Two of these links, one on either side, make a thumb's end joint bend whenever its knuckle does.

- Each joins two headed steel pins, 2 mm in diameter and 42.11 mm apart. The pins must stay fast in the links and turn in bushes elsewhere.
- The slot for each link is 1.5 mm wide, between an aluminium core and a cheek.
- The knuckle's 5 mm barrel crosses that slot, but its centre never comes nearer than 6 mm to the line between the pins.
- Stay within 3 mm of that line near the pins, and within 1.8 mm midway. There the cheek has raised lands that fill the slot on both sides of the link, and they come that near when the thumb is stretched back to its stop.
- With the drive stalled, a link carries about 10 N, push or pull.
- The same part should serve on both sides.
- Indoor, dry use. Yearly need: 100.

With the barrel 6 mm off, the link can run straight between the cheek's lands. A straight, symmetrical link also works turned over, so one part serves both sides.

Strength hardly matters. At the eye there is 1.2 × (4.6 - 1.98) = 3.1 mm² of metal, so 10 N gives about 3 MPa. The 1.5 mm slot sets the thickness: 1.2 mm sheet leaves 0.3 mm to share between the two faces. The waist is 3.4 mm wide, which still has more section than the eyes. It reaches 1.7 mm from the line and so clears the lands by 0.1 mm at worst: it mustn't be made wider.

I cut it by laser from 304 stainless, which won't rust in an open joint and is ductile enough for a press fit in thin sheet. A laser edge isn't good enough to hold a pin, so both eyes are drilled and reamed in a jig to 1.98 mm, 0.02 mm under the pin. The jig also fixes the distance between the pins, which sets how far the tip bends.

The part in OpenSCAD (millimetres):

```openscad
// Thumb link.

$fn = 96;

PIN = 2;
PRESS = 0.02;
LINK = 1.2;
LINK_EYE = 2.3;
THUMB_FIRST = 41;
THUMB_AIM = 11.5;
THUMB_END_BEND = 32;
THUMB_ROOT = [10, -71.5];
THUMB_END = [9.6, 136];
eps = 0.01;

function polar(r, degrees) = r * [cos(degrees), sin(degrees)];

// Points from one angle to another round a centre.
function arc(centre, r, from, to) =
    let (n = ceil(abs(to - from) * $fn / 360))
    [for (i = [0:n]) centre + polar(r, from + (to - from) * i / n)];

// Measured from the knuckle
P_THUMB_ROOT = polar(THUMB_ROOT[0], THUMB_ROOT[1]);
P_THUMB_JOINT = polar(THUMB_FIRST, THUMB_AIM);
P_THUMB_END = P_THUMB_JOINT + polar(THUMB_END[0], THUMB_END[1] + THUMB_AIM - THUMB_END_BEND);
THUMB_LINK = norm(P_THUMB_END - P_THUMB_ROOT);

length = THUMB_LINK;
eyes = [PIN - PRESS, PIN - PRESS];
waist = 1.7;
hollow = 4;
hollow_x = 5;  // from the eye's centre
hollow_y = waist + hollow;

// Where the straight flank leaves the root eye
flank = atan2(hollow_y, hollow_x) + acos((LINK_EYE + hollow) / norm([hollow_x, hollow_y]));

module outline() {
    polygon(concat(
        arc([0, 0], LINK_EYE, flank, 360 - flank),
        arc([hollow_x, -hollow_y], hollow, 180 - flank, 90),
        arc([length - hollow_x, -hollow_y], hollow, 90, flank),
        arc([length, 0], LINK_EYE, flank - 180, 180 - flank),
        arc([length - hollow_x, hollow_y], hollow, -flank, -90),
        arc([hollow_x, hollow_y], hollow, -90, flank - 180)
    ));
}

// eyes: the holes at root and end, reamed for a headed pin.
module link(length, eyes) {
    difference() {
        linear_extrude(LINK) outline();
        for (i = [0, 1])
            translate([i * length, 0, -eps])
                cylinder(d = eyes[i], h = LINK + 2 * eps);
    }
}

link(length, eyes);
```
